An electronics box is folded from 3 mm steel sheet, 700 × 420 × 220 mm high outside, with open corners. Each corner needs a member that joins the two walls and takes a lid screw.

Requirements, from the box's centre and its outer underside:
- Screw axis at 337 and 197 mm.
- The lid, 3 mm sheet, rests on the rim at 220 mm. It is held by M6 × 12 button screws.
- The floor's inner bends have a 3 mm radius and end 6 mm above the underside.
- The lid lies about level with a vehicle's deck or below it, and someone may stand on one corner: 1 kN.
- The screw hole must not let metal chips or drips into the box.
- 96 a year.

A 20 mm square bar touches both walls when its axis lies 10 mm from each, exactly where the screw is wanted. One piece thus ties the open corner and carries the thread.

The bar is sawn to 214 mm. It starts 6 mm up, clear of the floor's bends, and ends flush with the rim, so lid and post meet when the screw is tight. Mild steel S235 welds well to the sheet. A person on one corner makes 1,000 / (400 − 28) = 2.7 MPa beside the thread.

The M6 thread is blind, 14 mm deep. The screw reaches 9 mm into it, and nothing can fall through. It is tapped after welding, so the heat does not close it.

CAD program (FreeCAD, mm):

```python
"""Box post. The screw's axis is the z axis, and z = 0 is the post's foot, 6 mm above the box's underside."""

import FreeCAD as App
import Part
from FreeCAD import Vector

PITCH = {3: 0.5, 4: 0.7, 5: 0.8, 6: 1, 8: 1.25, 10: 1.5, 12: 1.75, 16: 2, 20: 2.5}  # ISO 261
TAP_DRILL = {5: 4.2, 6: 5, 8: 6.8, 10: 8.5, 12: 10.2}
SHEET = 3
BEND_R = 3
BOX = (700, 420, 220)
POST_W = 20


def sink(shape, points, d, top, depth):
    """Holes down from the height top."""
    for x, y in points:
        shape = shape.cut(Part.makeCylinder(d / 2, depth, Vector(x, y, top - depth)))
    return shape


def blind_threads(shape, points, d, top, depth):
    shape = sink(shape, points, d, top, depth)
    return sink(shape, points, TAP_DRILL[d], top, depth + 3 * PITCH[d])


POST_L = BOX[2] - SHEET - BEND_R

post = Part.makeBox(POST_W, POST_W, POST_L, Vector(-POST_W / 2, -POST_W / 2, 0))
post = blind_threads(post, [(0, 0)], 6, POST_L, 14)

result = post
Part.show(result)
```
